Two hinge pins join a vise's folding brace to its forks, which makes 3,000 a year.

Datum: the outer face of one fork cheek. The fork is 28 mm wide overall, with an 8 mm hole through both cheeks. Between them is a 10.2 mm gap, centred, in which a 10 mm thick rod eye with an 8 mm hole swings. The brace puts up to 3 kN across the pin.

The pin must not work out sideways while the vise is tilted and rolled, yet a fitter has to be able to remove it without damage. Movement is slow and occasional. Coolant and chips reach it.

A head on one side and a spring clip on the other keep the pin in and still let a fitter draw it. The shank is 7.95 mm, so it turns freely in the 8 mm holes.

Bending decides the material. With the load spread over eye and cheeks, half of it bends the pin on an arm of about 7 mm: 1,500 N × 7 mm = 10.5 N·m, roughly 210 MPa in a 7.95 mm pin. C45 carries that without hardening, and shear is only about 30 MPa.

It is turned from bar in one go and blackened. The head is 13 mm in diameter and 4 mm thick. The groove for a 7 mm DIN 6799 clip starts 28.2 mm from the head, which leaves 0.2 mm of end play over the fork. The shank is 32 mm long, so there is solid steel beyond the groove. Both ends have 0.5 mm chamfers, and the one at the tip helps it in.

CAD program (CadQuery, mm):

```python
"""Pivot pin."""

import cadquery as cq

play = 0.05  # between machined faces that slide
pin_d = 8
fork_w = 28
pin_head_d, pin_head_t, pin_l = 13, 4, 32
clip_d, clip_t = 7, 0.9  # DIN 6799 clips on the far side
clip_z = fork_w + 4 * play

pin = (
    cq.Workplane("XY")
    .circle((pin_d - play) / 2)
    .extrude(pin_l)
    .union(cq.Workplane("XY").circle(pin_head_d / 2).extrude(-pin_head_t))
    .faces("<Z or >Z")
    .edges()
    .chamfer(0.5)
)

# groove for a DIN 6799 clip
groove = (
    cq.Workplane("XY")
    .workplane(offset=clip_z)
    .circle(pin_d)
    .circle(clip_d / 2)
    .extrude(clip_t + play)
)

result = pin.cut(groove)
```
